This is the upright of a pedestal chess table, in full view between four mahogany legs and a mahogany head block; heights count from its lower end. The legs, 34 mm wide and 90° apart, each bring a flat face 83 mm high, 31 mm from the axis, with a dovetail tongue 65 mm long from height 0. The tongue reaches in to 19.5 mm from the axis, has 14° flanks, and measured 19 mm from the axis would be 21.06 mm wide at the bottom and 20.13 mm at the top. The head block's underside is at 469 mm; it is 45 mm thick, with a through mortise 50 mm across and 42 mm over two flats that face opposite legs, and a 12 x 90 coach screw on a 6 mm washer pulls it down. A 2 mm tie plate below takes four 3.5 x 25 screws, 23 mm from the axis, midway between legs. A leaning player puts 93 N m on the head. Rooms are heated; 40 are needed a year.

Mahogany matches the legs and lets tenon and mortise move alike across the flats. I turn it between centres, then index it for the sockets and the tenon's flats.

The hub is 71 mm across because a flat 31 mm from the axis is then 34.6 mm wide, just enough for a leg. The sockets are open at the bottom, so the legs drive in from below. They narrow by 0.5 mm a side over 70 mm and are 0.03 mm a side tighter than the tongues, which closes the joint over the last 4 mm. At least 12 mm of wood stays between neighbouring sockets, and the tie plate's pilots go there.

The shaft tapers to a neck of 44 mm, where 93 N m bends it with 11 MPa, far below what mahogany bears. The tenon is 44 mm long, 1 mm short of the block, so the washer presses on the block and not on end grain. The screw's hole is 12 mm wide for 30 mm, then 8.5 mm. Vase, beads and coves are decoration.

The model, in FreeCAD:

```python
"""Column. It stands along Z, which counts from the floor: the column's lower end is at z = 121."""

from math import copysign, radians, sqrt, tan

import FreeCAD as App
import Part
from FreeCAD import Vector

HEIGHT = 725
TOP_T = 19
FIT = 0.1
TOP_Z = HEIGHT - TOP_T
APRON_H = 71
APRON_Z = TOP_Z - APRON_H
SWELL = 1  # room over the column's tenon
HUB_Z, HUB_R, FLAT_R, KNEE_Z = 121, 35.5, 31, 204
HEAD_T = 45
TENON_D, TENON_FLATS, TENON_L = 50, 42, HEAD_T - SWELL  # the flats set the top square to the legs
DRAW_D = 12
DRAW_L = 90
DRAW_SHANK = 36
DRAW_PILOT = 8.5
PLATE_T = 6
SHANK_DEPTH, DRAW_DEPTH = DRAW_SHANK - PLATE_T, DRAW_L - PLATE_T
SHOULDER_Z = APRON_Z - HEAD_T
TURNING = [(HUB_R, HUB_Z), (HUB_R, 220), (32.5, 224, -5), (32.5, 226.5), (32, 238.5, -6.8), (32, 240.5), (26, 259, 11.5),
           (26, 269, -5.2), (36, 318, -115), (32, 325, -8), (32, 326.5), (29, 330, -3.5), (27, 337, 10), (22, 545),
           (HUB_R, 578, 50), (HUB_R, SHOULDER_Z), (TENON_D / 2 - FIT / 2, SHOULDER_Z), (TENON_D / 2 - FIT / 2, SHOULDER_Z + TENON_L)]  # collar and tenon
DOVE_W, DOVE_DEPTH, DOVE_L, DOVE_ROOT, DOVE_ANGLE = 20, 12, 65, 5, 14
DOVE_TAPER = 0.5
SOCKET_L, SOCKET_R, DOVE_SLOPE = DOVE_L + DOVE_ROOT, FLAT_R - DOVE_DEPTH, tan(radians(DOVE_ANGLE))
LEGS = 4
SPIDER_T = 2
HUB_SCREW_R = 23
PILOT = 2.5
LONG = 25
SPIDER_PILOT = LONG - SPIDER_T + 1
ORIGIN, Z_AXIS = Vector(0, 0, 0), Vector(0, 0, 1)


def outline(start, *steps):
    """A closed wire in the XZ plane from straights (x, z) and arcs (x, z, radius)."""
    first = a = Vector(start[0], 0, start[1])
    edges = []
    for x, z, *radius in steps:
        b = Vector(x, 0, z)
        if radius:
            chord = b - a
            sagitta = abs(radius[0]) - sqrt(radius[0] ** 2 - (chord.Length / 2) ** 2)
            left = Vector(-chord.z, 0, chord.x) * (1 / chord.Length)
            middle = (a + b) * 0.5 + left * copysign(sagitta, radius[0])
            edges.append(Part.Arc(a, middle, b).toShape())
        else:
            edges.append(Part.LineSegment(a, b).toShape())
        a = b
    edges.append(Part.LineSegment(a, first).toShape())
    return Part.Wire(edges)


def turned(profile):
    """The solid of revolution of an (r, z) profile, closed flat to the axis at both ends."""
    wire = outline((0, profile[0][1]), *profile, (0, profile[-1][1]))
    return Part.Face(wire).revolve(ORIGIN, Z_AXIS, 360)


def drill(d, depth):
    """A blind hole down from z = 0, with the drill's point."""
    return turned([(0.01, -depth - 0.3 * d), (d / 2, -depth), (d / 2, 0)])


def dove_half(r, z):
    """Half the width of a socket."""
    return DOVE_W / 2 + DOVE_TAPER * (1 - (z - HUB_Z) / SOCKET_L) - (r - SOCKET_R) * DOVE_SLOPE


sections = []
for r in (SOCKET_R, FLAT_R):
    end = HUB_Z + SOCKET_L
    mouth, tip = dove_half(r, HUB_Z), dove_half(r, end)
    section = outline(
        (-mouth, HUB_Z), (mouth, HUB_Z), (tip, end), (0, end + tip, -tip), (-tip, end, -tip),
    )
    sections.append(section.rotated(ORIGIN, Z_AXIS, 90).translated(Vector(r, 0, 0)))
socket = Part.makeLoft(sections, True, True).fuse(
    Part.makeBox(2 * (HUB_R - FLAT_R), 2 * HUB_R, KNEE_Z - HUB_Z + FIT, Vector(FLAT_R, -HUB_R, HUB_Z))
)

column = turned(TURNING)
for leg in range(LEGS):
    column = column.cut(socket.rotated(ORIGIN, Z_AXIS, leg * 360 / LEGS))
flat = (TENON_FLATS - FIT) / 2
for x in (flat, -flat - TENON_D):
    column = column.cut(Part.makeBox(TENON_D, TENON_D, TENON_L, Vector(x, -TENON_D / 2, SHOULDER_Z)))
for d, depth in ((DRAW_D, SHANK_DEPTH), (DRAW_PILOT, DRAW_DEPTH)):
    column = column.cut(drill(d, depth).translated(Vector(0, 0, SHOULDER_Z + TENON_L)))
pilot = drill(PILOT, SPIDER_PILOT).rotated(ORIGIN, Vector(1, 0, 0), 180).translated(Vector(HUB_SCREW_R, 0, HUB_Z))
for leg in range(LEGS):
    column = column.cut(pilot.rotated(ORIGIN, Z_AXIS, (leg + 0.5) * 360 / LEGS))

result = column.removeSplitter()
Part.show(result)
```
